Four brackets carry a mist ring at the mouth of a conical duct. The ring has a stainless band, 348 mm in outside radius, that begins 1,030 mm from the duct's inlet plane. The duct offers four raised seats, each with an M8 thread at 1,005 mm. A seat's surface is 352.3 mm from the axis there, and slopes inward toward the mouth by 6.84 degrees. Ring and water weigh about 16 kg, and the spray pushes back with up to 400 N. The machine shakes at 3 g. Both weldments may be off by 3 mm lengthwise. The ring must come off for cleaning. 48 a year, in constant spray.

Weight at 3 g and recoil together come to less than 900 N, or about 225 N a tab, so a flat plate will do: 304, 54 x 48 x 4 mm, laser-cut, of the same steel as the band it is welded to.

It lies on the sloping seat and runs forward. Its underside would touch the band's radius 36.5 mm ahead of the screw, so the plate stops half a millimetre short of that. It then laps the band by nearly 12 mm, with a narrow wedge for the weld.

The screw passes through a slot 9 mm wide and 15 long, which allows 3 mm each way along the duct. The tabs are tacked to the band while they are screwed to the duct, so that all four fit together.

CAD program (CadQuery, mm):

```python
"""Ring tab. Tacked to the band while it is screwed to the cone.
x = 0 is the middle of the screw's slot, and x runs down the slope toward the duct's mouth; z = 0 is the seat's surface, and z points outward."""

from math import atan, cos, degrees, radians, sin, tan
import cadquery as cq

SCATTER = 3  # each way, over a metre of a weldment
DUCT_LENGTH = 1050
INLET_R = 465
OUTLET_R = 339
TAPER = degrees(atan((INLET_R - OUTLET_R) / DUCT_LENGTH))
STRAP = (60, 8)
BAND_R = 344
BAND_WALL = 4
TAB_S = 1005


def slot(d, depth=4):
    """A hole that lets a screw move along x by a weldment's scatter."""
    return cq.Workplane("XY").slot2D(2 * SCATTER + d, d).extrude(depth, both=True)


def shell_r(s):
    return INLET_R - s * tan(radians(TAPER))


TAB_TIP = (shell_r(TAB_S) + STRAP[1] * cos(radians(TAPER)) - BAND_R - BAND_WALL) / sin(radians(TAPER)) - 0.5

tab = (
    cq.Workplane("XY", origin=(-18, 0, 0))
    .box(TAB_TIP + 18, 48, 4, centered=(False, True, False))
    .edges("|Z")
    .fillet(4)
    .cut(slot(9))
)

result = tab
```
